- One of two rails that carry a twin-cylinder engine's jacking screws over a thin plate.
- Datum: the rear support's bolt, y forward, z up from the 4 mm plate.
- M8 bolts go down through rail and plate into the flanges of two upright walls, at y = 0 and y = 338.
- M16 jacking screws come up through the plate at y = −87 and y = 158. They must hold their height while the engine is set.
- A stiffening rib, 25 mm high, meets the rail's rear end at y = −112.
- Load: up to 1.2 kN down on the front screw from belt pull and engine weight, with vibration up to 57 Hz.
- Hot, oily and sometimes wet.
- 80 a year.

The plate alone would flex under the jacks, so the rail has to span the 338 mm between the walls. Flat bar of 40 × 25 mm in S235 is a stock size and needs only sawing, drilling and tapping. Its 25 mm height matches the rib, and the 465 mm length runs from the rib to just past the front bolt.

The jack holes are tapped M16 right through. The rail is then its own nut, with 25 mm of thread to keep each screw upright. The two support holes are plain, 9 mm, for M8.

The weakest section is at the front jack, where the hole leaves 24 mm of width. There 1.2 kN bends the rail with 1,200 × 0.158 × 0.180 / 0.338 = 101 N m. Over 24 × 25² / 6 = 2,500 mm³ that is 40 MPa, low enough for steady vibration.

The part in build123d (millimetres):

```python
"""Engine rail. Here the rear support's bolt is at y = 342, and z = 0 is the rail's mid-height, 12.5 above the plate."""

import math
from build123d import *

SIDES = (1, -1)
CLEAR = {3: 3.4, 4: 4.5, 5: 5.5, 6: 6.6, 8: 9, 10: 11, 12: 13.5, 16: 17.5}  # ISO 273 medium
STAND_YS = (22, 650)
STAND_BOLT_Y = 30
RIB_H = 25
TWIN_X, RAIL_W, RAIL_Y = -190, 40, (230, 695)  # two rails carry the twin's jacks to the fuel wall and the front stand
RAIL_XS = [TWIN_X - s * 168 for s in SIDES]
FUEL_WALL_Y = 312  # parts the petrol from the belts, the leads and the engine's air
RAIL_BOLTS = [(x, y + STAND_BOLT_Y) for y in (FUEL_WALL_Y, STAND_YS[1]) for x in RAIL_XS]
JACKS = [(x, y) for x in RAIL_XS for y in (255, 500)]
ADD = Mode.ADD
CUT = Mode.SUBTRACT
UP = (0, 0, 1)
RIGHT = (1, 0, 0)
FORE = (0, 1, 0)


def sketch_plane(axis, at):
    """Square to x the sketch is in y, z; square to y in x, z; square to z in x, y."""
    return {"x": Plane.YZ.offset(at), "y": Plane.XZ.offset(-at), "z": Plane.XY.offset(at)}[axis]


def push(sketch, axis, a, b, mode):
    extrude(sketch, amount=b - a, dir={"x": RIGHT, "y": FORE, "z": UP}[axis], mode=mode)


def outline(corners):
    """A face from corners (u, v) or (u, v, radius)."""
    points, turns = [Vector(*c[:2]) for c in corners], []
    for k, p in enumerate(points):
        a, b = (points[k - 1] - p).normalized(), (points[(k + 1) % len(points)] - p).normalized()
        r, half = (corners[k][2] if len(corners[k]) > 2 else 0), math.radians(a.get_angle(b)) / 2
        turns.append((p + a * (r / math.tan(half)), p + (a + b).normalized() * (r / math.sin(half) - r),
                      p + b * (r / math.tan(half))) if r else (p,))
    with BuildSketch() as face:
        with BuildLine():
            for turn, following in zip(turns, turns[1:] + turns[:1]):
                if len(turn) == 3:
                    ThreePointArc(*turn)
                if (following[0] - turn[-1]).length > 1e-6:
                    Line(turn[-1], following[0])
        make_face()
    return face.sketch


def prism(axis, a, b, shape, mode=ADD):
    """Extrudes a face, or a list of corners, from a to b."""
    face = outline(shape) if isinstance(shape, list) else shape
    with BuildSketch(sketch_plane(axis, a)) as sketch:
        add(face)
    push(sketch.sketch, axis, a, b, mode)


def rods(axis, a, b, d, spots=((0, 0),), mode=ADD):
    with BuildSketch(sketch_plane(axis, a)) as sketch:
        with Locations(*spots):
            Circle(d / 2)
    push(sketch.sketch, axis, a, b, mode)


def holes(axis, a, b, d, spots=((0, 0),)):
    rods(axis, a, b, d, spots, CUT)


def oblong(u0, u1, v0, v1, r=0):
    return [(u0, v0, r), (u1, v0, r), (u1, v1, r), (u0, v1, r)]


with BuildPart() as part:
    prism("y", *RAIL_Y, oblong(-RAIL_W / 2, RAIL_W / 2, -RIB_H / 2, RIB_H / 2))
    holes("z", -RIB_H, RIB_H, 16, [(0, y) for _, y in JACKS[:2]])
    holes("z", -RIB_H, RIB_H, CLEAR[8], [(0, y) for _, y in RAIL_BOLTS[::2]])

result = part.part
```
